Design the piece that joins a drone's lift motor to the end of its arm.

- Datum: where the rotor's axis crosses the arm's axis; x outboard, z up.
- Arm: carbon tube, 50 mm outside, ending at x = 42. It has 4.1 mm holes on top at x = -32 and 26, and a 10.5 mm lead hole below at x = 5.
- Motor: flat foot at z = 41 with four M4 threads at x ±18, y ±33. On the rotor's axis a turning screw and its 18 mm washer reach down to z = 36.
- Spray bracket, on some arms: flat face at z = -41, four M4 screws at x -19 and 31, y ±10.5. A 10 mm hose leaves downward at x = 48.
- Lamp: a 50 mm spigot enters from the outboard end, its shoulder at x = 55, with M3 inserts at x = 49 on both sides.
- A controller's housing ends at x = -46.
- Loads: 353 N upward and 15 N m about the rotor's axis.
- Outdoors, washed daily. 2,400 a year.

Tube, motor foot and bracket face all run along x, so one constant section can serve them. I extrude it in 6061-T6, saw it to 100 mm and mill the rest. An extruded bore strays by a few tenths, so it is extruded 1 mm small and bored out to slide on the tube.

A ring with a 3 mm wall surrounds the tube. Above it a closed cell carries the 4 mm motor plate, which makes a stiff box for little metal. The plate is 76 mm wide for the motor's screws, but only within 27 mm of the rotor's axis; beyond that the wings are milled off.

Below, a 3 mm slit parts two ears, and three M4 screws draw the ring shut on the carbon. Friction alone might let the motor roll round the arm, so two peg screws enter the tube's top holes. They are reached through 8.5 mm holes in the plate. Between these a 25 mm hole clears the motor's turning screw and washer.

Under the ears a 30 mm wide foot takes the bracket's threads. Two windows in each side save mass, and a notch in the outboard end lets the hose out. The slit is cut last, while the ring is still stiff for milling. The finished part is anodised all over, bore included, because bare aluminium corrodes against wet carbon.

The part in CadQuery (millimetres):

```python
"""Motor mount."""

import cadquery as cq

SIDES = (1, -1)
TUBE_D = 50
PEG_D = 4
TIP_PEGS = (-32, 26)
MOUNT_X, MOUNT_R, MOUNT_TOP, MOUNT_BOX, MOUNT_WING, MOUNT_PLATE = (-45, 55), 28, 41, 21.5, 38, 4
MOUNT_EAR, MOUNT_SLIT, MOUNT_FOOT, MOUNT_BOTTOM, MOUNT_EAR_END, WING_END = 7, 1.5, 15, -41, 37, 27
MOUNT_WINDOWS, MOUNT_WINDOW = (-19, 17), (21, 32, 5.5)
MOUNT_CLAMPS, MOUNT_CLAMP_Z = (-35, -6, 20), -32.5
MOTOR_SCREWS = [(x, y) for x in (-18, 18) for y in (-33, 33)]
LEAD_D = 10.5
HOSE_NOTCH = (42, 6)
LENS_SCREW_X = 49
NOZZLE_X = 5
BRACKET_SCREWS = [(x, y) for x in (-19, 31) for y in (-10.5, 10.5)]


def block(x, y, z):
    """A box that spans these ranges."""
    return (
        cq.Workplane("XY", origin=(x[0], y[0], z[0]))
        .box(x[1] - x[0], y[1] - y[0], z[1] - z[0], centered=False)
    )


def rod(radius):
    return cq.Workplane("YZ", origin=(MOUNT_X[0], 0, 0)).circle(radius).extrude(MOUNT_X[1] - MOUNT_X[0])


under = MOUNT_TOP - MOUNT_PLATE
wings = block(MOUNT_X, (-MOUNT_WING, MOUNT_WING), (under, MOUNT_TOP)).edges("|X").fillet(1)
foot = block(MOUNT_X, (-MOUNT_FOOT, MOUNT_FOOT), (MOUNT_BOTTOM, MOUNT_BOTTOM + MOUNT_PLATE)).edges("|X").fillet(1)
cell = block(MOUNT_X, (3 - MOUNT_BOX, MOUNT_BOX - 3), (15, under)).edges("|X").fillet(1.5)

mount = (
    block(MOUNT_X, (-MOUNT_BOX, MOUNT_BOX), (0, MOUNT_TOP))
    .union(wings)
    .cut(cell)
    .union(rod(MOUNT_R))
    .union(block(MOUNT_X, (-MOUNT_EAR, MOUNT_EAR), (MOUNT_BOTTOM, 0)))
    .union(foot)
    .cut(rod(TUBE_D / 2))
)

width, height, corner = MOUNT_WINDOW
for x in MOUNT_WINDOWS:
    window = block((x - width / 2, x + width / 2), (-MOUNT_R - 1, MOUNT_R + 1), (-height / 2, height / 2))
    mount = mount.cut(window.edges("|Y").fillet(corner))

for s in SIDES:  # the wings stay only under the motor
    for span in ((-50, -WING_END), (WING_END, 60)):
        mount = mount.cut(block(span, sorted((s * MOUNT_BOX, s * 40)), (30, 45)))

notch = block((HOSE_NOTCH[0], 70), (-HOSE_NOTCH[1], HOSE_NOTCH[1]), (-45, -15)).edges("|Z").fillet(5.5)
mount = (
    mount
    .cut(block(MOUNT_X, (-MOUNT_SLIT, MOUNT_SLIT), (MOUNT_BOTTOM - 1, 0)))
    .cut(block((MOUNT_EAR_END, 60), (-20, 20), (-45, -MOUNT_R)))
    .cut(notch)
)

# motor screws, motor boss and tip pegs, from the top
top = cq.Workplane("XY", origin=(0, 0, MOUNT_TOP))
mount = (
    mount
    .copyWorkplane(top).pushPoints(MOTOR_SCREWS).hole(4.5, MOUNT_PLATE + 1)
    .copyWorkplane(top).pushPoints([(0, 0)]).hole(25, MOUNT_PLATE + 1)
    .copyWorkplane(top).pushPoints([(x, 0) for x in TIP_PEGS])
    .cboreHole(PEG_D, 8.5, MOUNT_PLATE + 1, MOUNT_TOP - TUBE_D / 2 + 1)
)

# clamp screws: clear in one ear, tapped in the other
mount = (
    mount
    .copyWorkplane(cq.Workplane("XZ", origin=(0, -MOUNT_EAR, 0)))
    .pushPoints([(x, MOUNT_CLAMP_Z) for x in MOUNT_CLAMPS])
    .hole(4.5, MOUNT_EAR - MOUNT_SLIT + 1)
    .copyWorkplane(cq.Workplane("ZX", origin=(0, MOUNT_EAR, 0)))
    .pushPoints([(MOUNT_CLAMP_Z, x) for x in MOUNT_CLAMPS])
    .hole(4, MOUNT_EAR - MOUNT_SLIT + 1)
)

# bracket screws in the foot, and the nozzle's lead
mount = (
    mount
    .copyWorkplane(cq.Workplane("XY", origin=(0, 0, MOUNT_BOTTOM + MOUNT_PLATE + 1)))
    .pushPoints(BRACKET_SCREWS)
    .hole(4, MOUNT_PLATE + 2)
    .copyWorkplane(cq.Workplane("XY"))
    .pushPoints([(NOZZLE_X, 0)])
    .hole(LEAD_D, 1 - MOUNT_BOTTOM)
)

# countersunk lens screws
for s in SIDES:
    side = cq.Workplane("ZX" if s > 0 else "XZ", origin=(LENS_SCREW_X, s * MOUNT_R, 0))
    mount = mount.copyWorkplane(side).pushPoints([(0, 0)]).cskHole(3.4, 6.72, 90, 4)

result = mount
```
